This piece carries a swinging damper actuator on a flat duct wall. Measure from the pivot post's centre and from the wall.

- Post: M10 stud through the plate, with an 18 mm hexagon collar seated 34 mm above the wall. Nut and lock washer go below.
- Wall fixings ahead of the post: M6 pairs 71 mm apart at 283, 256 (±2) and 157 mm; also single M6 bolts at 238 and 185 mm, both 7 mm to the same side.
- A duct flange 12 mm high may run under the last 100 mm before the post.
- The actuator swings overhead, 44 mm above the wall at its lowest.

A jam pushes the post rearward with 839 N, 96 mm above the wall; the return spring can pull it forward with 450 N. Indoor plant rooms. Mass at most 1.2 kg. We make 4,000 a year and want no press tool.

With no press tool allowed, I laser-cut the blank and bend it twice. Yellow zinc protects it.

The plate lies flat on the wall for 141 mm, then rises 29 mm on a 45° ramp. That puts the collar's seat at 34 mm and leaves room below for the nut and the flange.

Thickness follows from the jam. The weakest section runs through the two holes by the ramp, where 71 mm of the 85 mm width is left. At 5 mm the stress is 839 × 93.5 / 296 = 265 MPa, which S355 carries. At 4 mm it would be about 415 MPa and the plate would yield. At 5 mm it weighs about 1.05 kg.

The bends have a 10 mm inside radius, which S355 needs. The holes by the ramp touch the start of the bend, so they are drilled afterwards; washers there seat unevenly. The pair at 256 mm becomes 11 × 7 mm slots to take up the ±2 mm.

CAD program (OpenSCAD, mm):

```openscad
// Bracket. Offset mounting plate; z = 0 is the underside of the lower flat.

$fn = 96;
eps = 0.01;

BRACKET_W = 85;
BRACKET_T = 5;
BRACKET_FRONT = -291;
BRACKET_REAR = 20;
LOWER_FLAT = 141;  // from the front edge to the foot of the ramp
STEP = 29;
RAMP_ANGLE = 45;
BRACKET_BEND_R = 10;  // the inside radius that S355 needs
FRONT_CORNER_R = 4;
REAR_CORNER_R = 2.5;
BRACKET_HOLE_D = 7;
BOLT_HOLE_D = 6.6;
EDGE_HOLE_X = 35.5;
BOLT_Y = BRACKET_FRONT + 8;
SLOT_Y = BRACKET_FRONT + 35;
SLOT_L = 11;
RAMP_HOLE_Y = BRACKET_FRONT + 134;
MID_HOLE_X = 7;
MID_HOLE_YS = [BRACKET_FRONT + 53, BRACKET_FRONT + 106];
POST_HOLE_D = 11;
RAMP_FOOT_Y = BRACKET_FRONT + LOWER_FLAT;
RAMP_HEAD_Y = RAMP_FOOT_Y + STEP / tan(RAMP_ANGLE);

inner = BRACKET_BEND_R;
outer = BRACKET_BEND_R + BRACKET_T;

// Each bend has one centre for its inside and outside radius.
foot_bend = [RAMP_FOOT_Y - inner * tan(RAMP_ANGLE / 2), BRACKET_T + inner];
head_bend = [RAMP_HEAD_Y + outer * tan(RAMP_ANGLE / 2), STEP - inner];

function arc(centre, r, from, to, steps = 16) =
    [for (i = [0 : steps])
        let (a = from + (to - from) * i / steps)
        centre + r * [cos(a), sin(a)]];

// The bent sheet seen from the side, as (y, z); the plan trims its ends.
module side() {
    polygon(concat(
        [[BRACKET_FRONT - eps, 0]],
        arc(foot_bend, outer, -90, RAMP_ANGLE - 90),
        arc(head_bend, inner, 90 + RAMP_ANGLE, 90),
        [[BRACKET_REAR + eps, STEP], [BRACKET_REAR + eps, STEP + BRACKET_T]],
        arc(head_bend, outer, 90, 90 + RAMP_ANGLE),
        arc(foot_bend, inner, RAMP_ANGLE - 90, -90),
        [[BRACKET_FRONT - eps, BRACKET_T]]
    ));
}

module outline() {
    hull()
        for (s = [-1, 1]) {
            translate([s * (BRACKET_W / 2 - FRONT_CORNER_R), BRACKET_FRONT + FRONT_CORNER_R])
                circle(FRONT_CORNER_R);
            translate([s * (BRACKET_W / 2 - REAR_CORNER_R), BRACKET_REAR - REAR_CORNER_R])
                circle(REAR_CORNER_R);
        }
}

module holes() {
    for (x = [-EDGE_HOLE_X, EDGE_HOLE_X]) {
        translate([x, BOLT_Y])
            circle(d = BOLT_HOLE_D);
        hull()
            for (s = [-1, 1])
                translate([x, SLOT_Y + s * (SLOT_L - BRACKET_HOLE_D) / 2])
                    circle(d = BRACKET_HOLE_D);
        translate([x, RAMP_HOLE_Y])
            circle(d = BRACKET_HOLE_D);
    }
    for (y = MID_HOLE_YS)
        translate([MID_HOLE_X, y])
            circle(d = BRACKET_HOLE_D);
    circle(d = POST_HOLE_D);
}

intersection() {
    rotate([90, 0, 90])
        linear_extrude(BRACKET_W + 2 * eps, center = true)
            side();
    translate([0, 0, -eps])
        linear_extrude(STEP + BRACKET_T + 2 * eps)
            difference() {
                outline();
                holes();
            }
}
```
